This side member of an isolation table frame is also an air reservoir: it must hold at least 3 litres at up to 5.5 bar, with a factor of 1.5 on yield. Measured from its front end, it runs 569 mm between two plates, each 107 mm wide and 81 mm high and centred on its axis, which are welded on airtight and need at least 2 mm of land for the bead. A third such plate, carrying 750 N, is welded to its inboard side at 510 mm, and an 86 mm wide leg pad sits under it at 535 mm. M5 hose fittings with 5 mm of thread enter at two places: the inboard side at 268 mm, 5 mm above the axis, and the middle of the underside at 110 mm. 300 are needed a year.

A plain length of rectangular steel tube is beam and tank in one. The plates less their weld lands leave room for at most 103 × 77 mm, and stock tube of 101.6 × 76.2 mm fits, with lands of 2.7 and 2.4 mm. Over 569 mm it holds 3.5 litres.

The wall is set by pressure. With 4.76 mm, the wide side bends to about 95 MPa at 5.5 bar, a factor of 2.4 on S235. At 3.2 mm it would be about 210 MPa, which is too close to yield. The thicker wall also gives an M5 port almost six threads, so the fittings screw straight into it and no bosses have to be welded on.

The load comes in only 25 mm from the leg pad's centre, so bending along the beam is small. The tube is sawn square, and its two ports are drilled in a jig. The lower one also drains the chamber after washing.

The part in OpenSCAD (millimetres):

```openscad
// Left beam.

$fn = 96;

DEPTH = 724;
BEAM_W = 101.6;
BEAM_H = 76.2;
BEAM_R = 8;  // the corner of stock tube
BEAM_WALL = 4.76;
PLATE_T = 6;
FRONT_HOUSING_L = 137;
BEAM_DRAIN = 110;
SIDE_Y = FRONT_HOUSING_L + 2 * PLATE_T;
SIDE_L = DEPTH - PLATE_T - SIDE_Y;
PORT = 5;
BEAM_PORT_RISE = 5;
SIDE_PORT_Y = 417;
eps = 0.01;

module rounded_rectangle(w, h, r) {
    offset(r = r)
        square([w - 2 * r, h - 2 * r], center = true);
}

module tube_section(w, h, wall, r) {
    difference() {
        rounded_rectangle(w, h, r);
        rounded_rectangle(w - 2 * wall, h - 2 * wall, r - wall);
    }
}

module port_hole(d) {
    translate([0, 0, -eps])
        cylinder(d = d, h = BEAM_WALL + 2 * eps);
}

module wall_port(x, side, d = PORT) {
    translate([x, side * BEAM_W / 2, BEAM_PORT_RISE])
        rotate([side * 90, 0, 0])
            port_hole(d);
}

// takes the damping hose, and drains the chamber
module floor_port(x) {
    translate([x, 0, -BEAM_H / 2])
        port_hole(PORT);
}

difference() {
    rotate([90, 0, 90])
        linear_extrude(height = SIDE_L)
            tube_section(BEAM_W, BEAM_H, BEAM_WALL, BEAM_R);
    wall_port(SIDE_PORT_Y - SIDE_Y, -1);
    floor_port(BEAM_DRAIN);
}
```
